A rubber button boot closes a 12 mm hole in the floor of an underwater box, and its flange, 18 mm across and 1.5 mm thick, has to be held down and squeezed to 1.2 mm for good. Round it stands an ABS collar with an 18.4 mm bore, 4 mm high and 22 mm across; a switch body hangs 6 mm above the floor, and the boot's middle, 12 mm across, must move freely. Water presses from outside with 0.25 bar. Annual quantity: 40,000.

Water at 0.25 bar over the 18 mm flange pushes up with about 0.025 × 254 = 6 N. The squeezed rubber pushes much harder: the ring bears on 111 mm² of it, and at a stiffness of about 3 MPa a squeeze of 20% gives 0.2 × 3 × 111 = 67 N. The ring thus carries some 73 N day and night, and must never loosen. Even a weld only 0.6 mm wide round a 20 mm circle, 38 mm², takes that at about 2 MPa, which is low for ABS. I mould it in ABS, the same as the collar, so the two can be welded and no screws are needed in so small a space.

The ring is 18.2 mm across where it enters the collar, with 0.1 mm a side. A flange above it lands on the collar's top, 4 mm up, and leaves the lower face 1.2 mm over the floor. The squeeze of 20% is thus set by the mould and not by the welder. A flange that is flat underneath would give an ultrasonic weld nowhere to start. This one therefore has a pointed ridge there, 0.3 mm high and 0.6 mm wide at its root, on a circle 20 mm across, which melts away as the flange comes down on the collar.

The bore is 13 mm at its narrowest, clear of the boot's moving middle. The top ends at 5.2 mm, which leaves 0.8 mm under the switch.

CAD program (CadQuery, mm):

```python
"""Boot ring."""

import cadquery as cq

BOOT_D = 18
BOOT_FITTED = 1.2
COLLAR_H = 4
RIDGE_R, RIDGE_H = 10, 0.3  # drawn before welding, which melts it; its root is twice as wide as it is high


r = BOOT_D / 2 + 0.1
clamp = (
    cq.Workplane("XZ")
    .polyline([(r - 2.6, BOOT_FITTED), (r - 0.3, BOOT_FITTED), (r, BOOT_FITTED + 0.4), (r, COLLAR_H),
               (RIDGE_R - RIDGE_H, COLLAR_H), (RIDGE_R, COLLAR_H - RIDGE_H), (RIDGE_R + RIDGE_H, COLLAR_H),  # weld ridge
               (r + 1.8, COLLAR_H), (r + 1.8, COLLAR_H + 1.2), (r - 2.3, COLLAR_H + 1.2)])
    .close()
    .revolve(360, (0, 0, 0), (0, 1, 0))
)

result = clamp
```
